Inside the robot's base, a sleeved cable harness 34 mm thick lies in a loose coil round the swing axis. It winds and unwinds as the arm swings up to 180° each way, and it must not scrub on the machined steel of the pedestal's top plate. Design what it slides on.

Take the swing axis on the top plate as datum. The plate has four M6 threads on a 540 mm circle, at 45° to its sides. The base's cavity around the part is 519 mm square with corners of 160 mm radius. The coil keeps within 235 mm of the axis. The only load is the harness's own weight, a few kilograms. Dust and some grease get in, and nobody can reach the place without lifting the base. We need 600 a year.

Acetal slides well against a cable sleeve without lubricant, and grease doesn't harm it. The part is flat and lightly loaded, so it is laser-cut from 3.18 mm sheet with no further work.

The outline is 490 mm square with 150 mm corner radii. That leaves about 15 mm to the cavity's walls, so the base can be lowered over it without catching. The large radii follow the cavity's corners, yet the corners still reach 284 mm from the axis, enough to take the four 9 mm holes on the 540 mm circle with about 10 mm of sheet outside them. The screws' washers thus stand about 26 mm outside the coil, and the surface that the harness sweeps is unbroken.

The holes are wide because acetal grows about 0.1 mm per metre and kelvin more than steel. When sheet and plate are 20 K warmer than at assembly, the sheet gains 1.1 mm between opposite screws. The usual 6.6 mm holes would give only 0.6 mm, and the sheet could bow up by about 10 mm under the harness. The 9 mm holes give 3 mm, enough for about 55 K.

The M6 x 12 screws need washers of 18 mm outside diameter, 1.6 mm thick, to cover these holes. Even a lightly tightened screw could grip so thin a sheet until it bows. Each screw is therefore turned home, then back by a quarter turn, and threadlocker holds it there. That leaves 0.25 mm under the washer, so that the sheet can slide.

The model, in CadQuery:

```python
"""Glide sheet."""

import cadquery as cq

GLIDE_SHEET, GLIDE_THICK = (490, 490, 150), 3.18  # the harness's coil slides on it
GLIDE_HOLE = 9  # acetal outgrows the steel plate, so the sheet slides under washers, with the screws a quarter turn back
GLIDE_SCREWS = (540, 4, 45)  # bolt circle, number, first angle

length, width, corner = GLIDE_SHEET
circle, count, first = GLIDE_SCREWS

result = (
    cq.Workplane("XY")
    .box(length, width, GLIDE_THICK, centered=(True, True, False))
    .edges("|Z")
    .fillet(corner)
    .faces(">Z")
    .workplane(origin=(0, 0, 0))
    .polarArray(circle / 2, first, 360, count)
    .hole(GLIDE_HOLE)
)
```
